This piece carries 20 A from an outlet's spring contact to one core of a power cord. The contact is made for a blade 6 mm wide and 2 mm thick. The blade stands 15 mm out of the floor of the plug's shroud. Behind the floor, a glass-filled plastic plate 4 mm thick is moulded round it and has to hold it against 98 N, pushed or pulled. The next blade's centre is 13 mm to the side. Behind the plate it must take a core with 3.31 mm² of stranded copper, 2.4 mm across, in a shop that can't solder. The outlet's slot is 6.5 x 3 mm at its face and narrows to 6.5 x 2.4 mm from 2 mm in, and the plug may sit up to 0.8 mm off centre as it starts. Line and neutral use one each, so 400,000 are made a year.

Brass C260 strip of 2 mm gives the contact thickness directly. At this volume the blade is blanked and coined from it, then nickel-plated.

The tip tapers over 2 mm to 3.6 x 0.6 mm. That leaves 1.2 mm a side in the slot's height at the face and 0.9 mm where it narrows, both more than the 0.8 mm of misalignment.

Inside the plate a shoulder 8 mm wide and 2 mm long takes push and pull. It bears on 4 mm² at 98 N, which is 25 MPa, and it still leaves 5 mm to the next blade's shoulder. A plain shank of 1 mm behind the plate gives the mould something flat to close on.

The tail is a crimp barrel, 5 mm long. At 2 mm the metal would be too thick to fold round a 2.4 mm conductor, so it is coined to 1 mm and annealed. A 1 mm neck leads to it, with its back flush with one face of the blade.

The part in CadQuery (millimetres):

```python
"""Blade."""

from math import sqrt
import cadquery as cq

BLADE_W = 6
BLADE_T = 2
BLADE_L = 15
WIRE_D = 2.4
BARREL_L = 5
CRIMP_D = 1.9  # the strands, pressed solid and by 14% more
STRIP_T = 1
TIP_L, TIP_W, TIP_T = 2, 3.6, 0.6
CARRIER_T = 4
SHOULDER_W, SHOULDER_L, SHANK_L, TAIL_NECK = 8, 2, 1, 1
SHOULDER_Z = (CARRIER_T - SHOULDER_L) / 2
TAIL_Y, TAIL_Z = WIRE_D / 2 + STRIP_T - BLADE_T / 2, CARRIER_T + SHANK_L
UP = (True, True, False)


def level(z, y=0):
    return cq.Workplane("XY", origin=(0, y, z))


def trough(wall, leg, height):
    """A U round the conductor, open toward +Y."""
    inner, outer = WIRE_D / 2, WIRE_D / 2 + wall
    return (
        level(TAIL_Z, TAIL_Y)
        .moveTo(-outer, leg)
        .lineTo(-outer, 0)
        .threePointArc((0, -outer), (outer, 0))
        .lineTo(outer, leg)
        .lineTo(inner, leg)
        .lineTo(inner, 0)
        .threePointArc((0, -inner), (-inner, 0))
        .lineTo(-inner, leg)
        .close()
        .extrude(height)
    )


def barrel(wall, height):
    """The crimp: the metal pressed shut on the conductor."""
    # without the seam where the wings meet
    return (
        level(TAIL_Z + TAIL_NECK, TAIL_Y)
        .circle(sqrt(CRIMP_D**2 / 4 + wall * (WIRE_D + wall)))
        .circle(CRIMP_D / 2)
        .extrude(height)
    )


length = BLADE_L

# coined tip
tip = (
    level(-length)
    .rect(TIP_W, TIP_T)
    .workplane(offset=TIP_L)
    .rect(BLADE_W, BLADE_T)
    .loft(combine=True)
)
shank = level(TIP_L - length).box(BLADE_W, BLADE_T, length - TIP_L + TAIL_Z, centered=UP)
# a shoulder, buried in the carrier, takes push and pull
shoulder = level(SHOULDER_Z).box(SHOULDER_W, BLADE_T, SHOULDER_L, centered=UP)

blade = (
    tip.union(shank)
    .union(shoulder)
    # neck and crimp, coined to half the thickness and annealed
    .union(trough(STRIP_T, STRIP_T, TAIL_NECK))
    .union(barrel(STRIP_T, BARREL_L))
)

result = blade
```
